Below the doors of a benchtop oven, a fascia closes the cabinet's front and carries the control plate.

Heights are from the cabinet's underside, widths from its middle, depths forward from the front frame, in mm.

- Plan, shared with the fascia above the doors: 520 wide, 68 deep, front corners chamfered 25.
- The doors' lower edge is at height 114.5 and must swing free.
- The frame has screw holes at ±246, heights 40 and 90, reached from behind.
- Closing plates 1.2 thick are welded inside the top and bottom.
- The control plate, 280 by 86, sits on the front, centred at height 56, with screws on a 264 by 70 pattern. Its controller and switch reach 101 to one side and are 46 high. They must come out forward with the plate.
- No screws to the frame may show at the front.
- Yearly need: 300.

This is a wrap-round front with a window for the controls. I cut it by laser from 1.2 mm 304 stainless and fold it from the ends inward: six bends in one strip, with no seam on the visible faces.

It is 111 mm high, which leaves 3.5 mm under the doors. At the back both ends turn inward by 22 mm. These flanges lie flat on the frame and have 3.3 mm pilot holes, so the screws come from behind and stay hidden.

The window is 240 by 62 mm. The controller and switch, 46 mm high, pass through it while still fixed to their plate, so the controls can be serviced from the front. The plate overlaps the window by 20 mm at each end and 12 mm above and below. Its four pilot holes fall within that border and are covered.

The top and bottom stay open for the closing plates, which saves folding flanges round the chamfers.

The model, in CadQuery:

```python
"""Lower fascia."""

import cadquery as cq

WIDTH = 520
SKIN = 1.2
FLANGE = 22
SIDE = WIDTH / 2
NOSE = 68
CHAMFER = 25
LOWER_H = 111
PILOT = 3.3
FASCIA_SCREW_Y, LOWER_SCREW_Z = (-246, 246), (40, 90)
CONTROL_Z = 56
CONTROL_SCREWS = (264, 70, 2, 2)

FASCIA_SCREWS = [(y, z) for z in LOWER_SCREW_Z for y in FASCIA_SCREW_Y]


def nose(back=0):
    """Plan of the fascias, anticlockwise."""
    half = [(-NOSE, CHAMFER - SIDE), (CHAMFER - NOSE, -SIDE), (back, -SIDE)]
    return [(x, -y) for x, y in reversed(half)] + half


def fascia(bottom, top):
    height = top - bottom
    opening = (
        cq.Workplane("XY", origin=(0, 0, bottom))
        .rect(FLANGE, 2 * (SIDE - FLANGE))
        .extrude(height)
    )
    return (
        cq.Workplane("XY", origin=(0, 0, bottom))
        .polyline(nose())
        .close()
        .extrude(height)
        .edges("|Z")
        .fillet(2 * SKIN)
        .faces("|Z")
        .shell(-SKIN)
        .cut(opening)
        .copyWorkplane(cq.Workplane("YZ"))
        .pushPoints(FASCIA_SCREWS)
        .circle(PILOT / 2)
        .cutBlind(-5)
    )


control = cq.Workplane("YZ", origin=(-NOSE, 0, CONTROL_Z))
window = control.rect(240, 62).extrude(SKIN).edges("|X").fillet(4)
screws = control.rarray(*CONTROL_SCREWS).circle(PILOT / 2).extrude(SKIN)

result = fascia(0, LOWER_H).cut(window).cut(screws)
```
